This long shaft carries a motor's torque along a robot's forearm to the wrist. A coupling of alloy steel 42CrMo4 sits on each end; each has a socket of 24.1 mm, 8 mm deep, and the two socket floors are 723.4 mm apart. The peak torque is 43 N m in both directions, at up to 700 rpm. Wind-up between the couplings should stay below 1.5° at that torque, as it shows at the tool. The forearm is dry inside. Production takes 900 a year.

Stiffness, not strength, sizes this part. The sockets set the outside at 24 mm, which leaves the wall to choose.

With a 3 mm wall, 43 N m winds the tube up by 1.0° over its 723.4 mm. A 1 mm wall would give 2.3° and miss the limit; 2 mm would give 1.3°, with little in hand. The shear stress is only 43,000 N mm / 1,855 mm³ = 23 MPa, so mild steel S235 is enough. It welds easily, but the couplings' 42CrMo4 does not: it hardens beside the weld and can crack there. The couplings are therefore preheated to 200 to 300 °C, welded with a low-hydrogen process and left to cool slowly.

The tube is sawn square from precision tube, whose outside fits the sockets without turning. Its ends rest on the socket floors, so the sawn length sets the distance between the couplings.

CAD program (CadQuery, mm):

```python
"""Drive tube."""

import cadquery as cq

FOREARM_LENGTH = 1620
WRIST_HALF = 145  # from the middle of the wrist to the tool flange

CARRIER_BACK = -266
THRUST_WASHER, END_FLOAT = (20.1, 30, 1.5), 0.1
SPLINE_LONG = 28
COUPLING_AT = CARRIER_BACK - THRUST_WASHER[2] - END_FLOAT
HOUSING_FRONT = 312
GEARHEAD_LENGTH = 110
BULKHEAD_Z = HOUSING_FRONT - FOREARM_LENGTH + WRIST_HALF  # in the wrist's frame
TUBE_R = 12
TUBE_WALL = 3
COUPLING_LONG = SPLINE_LONG + 2
TUBE_FRONT = COUPLING_AT - COUPLING_LONG
TUBE_BACK = BULKHEAD_Z + GEARHEAD_LENGTH + 2 + COUPLING_LONG

result = (
    cq.Workplane("XY", origin=(0, 0, TUBE_BACK))
    .circle(TUBE_R)
    .circle(TUBE_R - TUBE_WALL)
    .extrude(TUBE_FRONT - TUBE_BACK)
)
```
